A forearm cuff is lined with flat strips that follow the arm in facets. This part is the last strip, next to the opening through which the arm goes in.

- Four ribs, 3 mm thick, stand outside the strips at 16, 45, 74 and 103 mm from the frame's rear edge. Each has a tab for this part, 5 mm wide and 3 mm high, pointing at the arm.
- The facets touch a circle of 30 mm radius and turn by 27 degrees from one to the next. There is a neighbour on one side only.
- The arm presses outward with up to 10 N anywhere between two ribs.
- The arm slides past the free edge, which must be smooth. Elsewhere the cuff should look light and openwork.
- No tab may stand out toward the skin.
- 3,000 a year, pressed on by hand.

Flats at 30 mm radius that turn by 27 degrees have 2 x 30 x tan 13.5° = 14.4 mm each. The strip is 14 mm wide, so it clears its neighbour. It is 102 mm long and reaches 7.5 mm beyond the middle of the outer ribs. Laser-cut 3 mm birch plywood is nominally as thick as the tabs are high, but it strays by 0.2 mm: on a 2.8 mm strip, tabs 3 mm high would stand out 0.2 mm toward the skin. The ribs' designer is therefore asked to cut the tabs 2.8 mm high; they then end flush or up to 0.4 mm below the face. Holes of 4.8 x 2.9 mm grip them, and the arm's push only seats the strip harder on the ribs.

Between the ribs, slits 2.2 mm wide run lengthwise for the openwork. The edge toward the neighbour has notches 1 mm deep, which turn the seam into a row of openings. The free edge stays straight, and the corners are rounded.

The grain runs lengthwise. Near the middle between two ribs, slits and notch leave at least 8 mm of width, and 10 N gives 10 x 29 / 4 / (8 x 3² / 6) = 6 MPa.

The part in CadQuery (millimetres):

```python
"""Top stave."""

from math import atan2, degrees, dist

import cadquery as cq

T = 3
GRIP, FACE_GRIP = 0.2, 0.1      # a mortise is this much smaller than its tab or peg: between the cut edges, and across the sheet
SLIT = 2.2                      # the laser cuts no slot under 0.7 of the sheet
TAB_SHORT = 5
RIB_Z, RIB_PITCH, RIBS = 16, 29, 4
STAVE_W = 14
STAVE_OVER = 7.5
STAVE_SLIT_X, STAVE_JOG, STAVE_NOTCH, STAVE_END_SLIT = 2.2, 0.7, 1, 4.5


def heading(a, b):
    return degrees(atan2(b[1] - a[1], b[0] - a[0]))


RIB_PLACES = [RIB_Z + k * RIB_PITCH for k in range(RIBS)]


def window(body, *corners):
    return body.cut(cq.Workplane("XY").polyline(corners).close().extrude(T, both=True))


def slit(body, *points, width=SLIT):
    for a, b in zip(points, points[1:]):
        centre = ((a[0] + b[0]) / 2, (a[1] + b[1]) / 2)
        slot = (
            cq.Workplane("XY")
            .pushPoints([centre])
            .slot2D(dist(a, b) + width, width, heading(a, b))
            .extrude(T, both=True)
        )
        body = body.cut(slot)
    return body


def mortises(body, *centres, length=T, thickness=T):
    """Tight holes for pegs and tabs."""
    return body.cut(
        cq.Workplane("XY")
        .pushPoints(centres)
        .rect(length - GRIP, thickness - FACE_GRIP)
        .extrude(T, both=True)
    )


seams = (-1,)

half, reach = STAVE_W / 2, RIB_PITCH / 2 - 5
rear, middle, front = [z + RIB_PITCH / 2 for z in RIB_PLACES[:3]]

part = (
    cq.Workplane("XY")
    .box(STAVE_W, RIB_PLACES[-1] - RIB_PLACES[0] + 2 * STAVE_OVER, T)
    .edges("|Z")
    .fillet(1.5)
    .translate((0, (RIB_PLACES[0] + RIB_PLACES[-1]) / 2, 0))
)
part = mortises(part, *[(0, z) for z in RIB_PLACES], length=TAB_SHORT)
for side in (-1, 1):
    x = side * STAVE_SLIT_X
    for z, way in ((rear, -1), (front, 1)):
        jog = z - way * side * 2     # each slit steps aside before its neighbour follows, which keeps the web's width
        part = slit(
            part,
            (x - STAVE_JOG, z - way * reach),
            (x - STAVE_JOG, jog - way),
            (x + STAVE_JOG, jog + way),
            (x + STAVE_JOG, z + way * reach),
        )
    part = slit(part, (x, middle - 4.5), (x, middle + 4.5))
    for end in (-1, 1):
        part = slit(part, (x, middle + end * (reach - 1)), (x, middle + end * (reach + 0.5)))
for z in (RIB_PLACES[0] - STAVE_END_SLIT, RIB_PLACES[-1] + STAVE_END_SLIT):
    part = slit(part, (-STAVE_SLIT_X, z), (STAVE_SLIT_X, z))
for side in seams:
    for start, end in (
        (rear + side, rear + side * reach),
        (middle - reach, middle + reach),
        (front - side, front - side * reach),
    ):
        start, end = sorted((start, end))
        part = window(
            part,
            (side * (half + 1), start - 2),
            (side * (half - STAVE_NOTCH), start),
            (side * (half - STAVE_NOTCH), end),
            (side * (half + 1), end + 2),
        )

result = part
```
